Neighbouring heating elements in a braking resistor are joined in series by this conductor. It lies on two level terminal tabs, each 13 mm wide, over upright M5 bolts 79 mm apart, with 12.7 mm washers and nuts on top. It carries 4.14 A rms, with peaks of 11.3 A, in air heated by wires at about 375 °C, and must not corrode or loosen there. The yearly need is 3,000.

The tabs are level, so a flat strip is enough. I choose 304 stainless because it keeps a sound surface in hot air without plating. Its higher resistance hardly matters: 79 mm of 13 x 0.8 mm strip is about 5.5 milliohm, and 4.14² x 0.0055 = 0.09 W.

The 13 mm width matches the tabs and fully supports the 12.7 mm washers. Two 5.5 mm holes, 79 mm apart, clear the M5 bolts with a little room for the elements' positions. A length of 98 mm leaves 9.5 mm from each hole's centre to the end, so the washers sit wholly on metal there too.

Laser cutting needs no tool for such a simple blank. Tumbling then takes off the burrs, which would otherwise hold the contact faces apart.

CAD program (FreeCAD, mm):

```python
"""Link."""

import FreeCAD as App
import Part
from FreeCAD import Vector

CLEAR_D = 5.5
ROD_PITCH = 79
STRIP_W = 13
STRIP_T = 0.8
LINK_L = 98

link = Part.makeBox(STRIP_W, LINK_L, STRIP_T, Vector(-STRIP_W / 2, -LINK_L / 2, 0))
for y in (-ROD_PITCH / 2, ROD_PITCH / 2):
    link = link.cut(Part.makeCylinder(CLEAR_D / 2, STRIP_T + 2, Vector(0, y, -1)))

result = link
Part.show(result)
```
